A painted steel door closes one side of a coffee kiosk's glazed chamber, and customers see its inner face through the front glass. Design a lining for about the front half of that face, which takes splashes of coffee and daily wiping; 300 a year. Measured from the kiosk's front and from the floor, the door's flat inner face runs from 98 to 945 mm back and from 939 to 1,820 mm up. A lock sits 128 mm back and 1,367 mm up, with a nut 22 mm across flats on the inside. The door is slammed often, and nothing may show on its outer face.

The door gives the stiffness, so the lining only has to be a clean skin. One millimetre of stainless steel 304 stands coffee and wiping without a coating that could chip.

The sheet is 419 × 821 mm and weighs about 2.7 kg. Bonded over its face, it loads the adhesive by only 27 N / 343,000 mm², and no screw shows outside. It starts 146 mm back. The lock nut's corners reach 141 mm, so the nut can still be turned.

The corners have a radius of 40 mm, which leaves no sharp point to lift or catch a cloth. Without folds or holes, it is a single laser cut.

The model, in FreeCAD:

```python
"""Door liner."""

import FreeCAD as App
import Part
from FreeCAD import Vector

HALF_W = 450
SKIN = 1.5
INNER_X = HALF_W - SKIN
CEILING_T = 1
PANE_Y, PANE_Z, PANE_R, PANE_LAP = (141, 535), (979, 1780), 30, 10


def grown(limits, by):
    return limits[0] - by, limits[1] + by


def pad(x, y, z, r):
    """Makes a box between the limits given; r rounds the corners that run along x."""
    box = Part.makeBox(x[1] - x[0], y[1] - y[0], z[1] - z[0], Vector(x[0], y[0], z[0]))
    corners = [e for e in box.Edges if e.BoundBox.YLength < 0.01 and e.BoundBox.ZLength < 0.01]
    return box.makeFillet(r, corners)


liner = pad((-INNER_X, CEILING_T - INNER_X), (PANE_Y[0] + 5, PANE_Y[1] + 30), grown(PANE_Z, PANE_LAP), PANE_R + PANE_LAP)

result = liner
Part.show(result)
```
